- Stiffens the front of a welded cabinet frame against leaning sideways. A robot arm stands on top of the frame.
- Datum: top of the floor plate, midway between the posts.
- Two steel posts, 25 mm square, centres at x ±117.5, from 0 to 629 mm high. The part lies on their front faces.
- Six shelf rails of 20 × 20 mm angle run through this plane, at x 85 to 105 on both sides and at heights 145–165, 305–325 and 465–485.
- Load, either way: 80 N at the head, plus the twist from 0.9 m reach shared between front and rear, 347 mm apart. 80 + 72 / 0.347 = about 290 N of shear.
- Cooling air enters ahead of this plane and must pass through it.
- Free depth in front of the posts: 20 mm.
- Indoors, 200 a year.

A shear load between two posts asks for diagonals, and the air asks for openings. One laser-cut steel sheet gives both, with no separate struts to cut and fit.

The sheet is 250 × 599 × 2 mm and overlaps each post by 20 mm, which leaves room for welds. Six openings, 22 mm square, let the rails through with 1 mm all round.

The rail levels divide the sheet into four bays. Two triangular windows in each leave a diagonal at least 30 mm wide. In a 160 mm bay the diagonal carries 290 / 0.74 = 390 N, or 390 / (30 × 2) = 6.5 MPa.

Since the load reverses, the diagonal must also stand compression. Taken as a pinned strip 166 mm long, it buckles at π² × 210,000 × 20 / 166² = 1,500 N, so 2 mm is enough. The window corners are rounded by 4 mm.

CAD program (CadQuery, mm):

```python
"""Brace, drawn flat: y is the height above the ground, with the top of the floor plate at y = 251; the face at z = 0 lies on the posts."""

import cadquery as cq

FLOOR_Z = 245
BAND_W = 260
FLOOR_T = 6
POST = 25
RAIL = 20
RAIL_T = 4
POST_TOP = 880
LEVELS = (400, 560, 720)
BRACE_T = 2


def window(corners, r):
    return cq.Workplane("XY").polyline(corners).close().extrude(BRACE_T).edges("|Z").fillet(r)


RAIL_X = BAND_W / 2 - POST - RAIL / 2
FLOOR_TOP = FLOOR_Z + FLOOR_T

low, high, half = FLOOR_TOP + 10, POST_TOP - 20, RAIL_X - 22
brace = (
    cq.Workplane("XY")
    .moveTo(0, (low + high) / 2)
    .rect(BAND_W - 10, high - low)
    .extrude(BRACE_T)
    .edges("|Z")
    .fillet(3)
)
notches = (
    cq.Workplane("XY")
    .pushPoints([(x, z - RAIL_T + RAIL / 2) for x in (-RAIL_X, RAIL_X) for z in LEVELS])
    .rect(RAIL + 2, RAIL + 2)
    .extrude(BRACE_T)
)
brace = brace.cut(notches)
for a, b in zip((low, *LEVELS), (*LEVELS, high)):  # two windows leave a diagonal in each bay
    brace = brace.cut(window([(-half, a + 14), (half - 24, a + 14), (-half, b - 34)], 4))
    brace = brace.cut(window([(half, b - 14), (24 - half, b - 14), (half, a + 34)], 4))

result = brace
```
